A driverless warehouse truck has a removable plastic hood, and this part gives one of its four M6 screws something to hold in. It joins the upright front edge of a 10 mm steel side plate; the screw's axis lies 16 mm ahead of that edge, and the part's outer face must lie 4.6 mm inboard of the plate's outer face, just behind the hood's wall, whose back edge stops 1 mm ahead of the plate's front edge. The screw reaches 6.4 mm past that face, the hood may be pulled outward with 200 N at each screw, and 1,200 parts are needed a year.

This is a small bracket on a steel edge, so I cut it from 6 mm S235 and weld it on. The thickness comes from the screw: its 6.4 mm of reach fills a 6 mm thread, one diameter, so no nut is needed behind the plate. I tap the hole after welding, so heat and spatter can't spoil the thread.

The tab is 40 mm high and reaches 27 mm forward, which leaves 11 mm from the screw's axis to the free edge. A 200 N pull bends its root by 200 × 16 = 3,200 N mm. On a 40 × 6 mm section that is 13 MPa, so it needs no rib. The two free corners have a 6 mm radius, because hands reach in here when the hood is off.

A square root would leave only the 4.6 mm step on the outside for a fillet weld, and a 3 mm fillet there would run 2 mm into the hood's edge. So the root's inner edge has a 3 mm bevel over its full height; the weld goes there, and the outer step stays bare. The tab is alike above and below its screw, so on the truck's other side it is turned over, and the bevel still faces inboard. The tab's inner face stands 4.6 + 6 - 10 = 0.6 mm proud of the plate's, so the weld gets only 2.4 mm of the plate's edge. That weld alone has a section modulus of 40 × 2.4² / 6 = 38 mm³, so the 3,200 N mm put 83 MPa on it, which S235 carries easily.

The model, in build123d:

```python
"""Hood tab, drawn lying flat: x = 0 is the edge welded to the side plate, -x points ahead, y is up on the truck, and z = 0 faces inboard."""

from math import acos, sin, tan
from build123d import *

SEAM_X = 238
HOOD_SCREWS = [(222, 228), (222, 882)]


def path_edges(corners, closed):
    """Lines through corners (u, v) or (u, v, radius), with a tangent arc at each radius."""
    points, turns = [Vector(*c[:2]) for c in corners], []
    for k, (corner, p) in enumerate(zip(corners, points)):
        if len(corner) < 3 or not corner[2]:
            turns.append((p,))
            continue
        a, b = (points[k - 1] - p).normalized(), (points[(k + 1) % len(points)] - p).normalized()
        half, r = acos(a.dot(b)) / 2, corner[2]
        turns.append((p + a * (r / tan(half)), p + (a + b).normalized() * (r / sin(half) - r), p + b * (r / tan(half))))
    edges = []
    for k, turn in enumerate(turns):
        if len(turn) == 3:
            edges.append(Edge.make_three_point_arc(*turn))
        onward = turns[(k + 1) % len(turns)][0]
        if (closed or k < len(turns) - 1) and (onward - turn[-1]).length > 1e-6:
            edges.append(Edge.make_line(turn[-1], onward))
    return edges


def outline(*corners):
    face = Face(Wire(path_edges(corners, True)))
    return Sketch([face if face.normal_at().Z > 0 else -face])


def circles(d, spots=((0, 0),)):
    return Sketch([Face(Wire.make_circle(d / 2, Plane((*spot, 0)))) for spot in spots])


def holes(d, spots=((0, 0),), plane=Plane.XY, reach=3000):
    """Through holes, square to the plane."""
    extrude(plane * circles(d, spots), reach, both=True, mode=Mode.SUBTRACT)


with BuildPart() as tab:
    extrude(outline((0, -20), (0, 20), (-27, 20, 6), (-27, -20, 6)), 6)
    chamfer(tab.edges().filter_by(Axis.Y).group_by(Axis.X)[-1].sort_by(Axis.Z)[0], 3)  # takes the weld, clear of the hood
    holes(6, [(HOOD_SCREWS[0][0] - SEAM_X, 0)])

result = tab.part
```
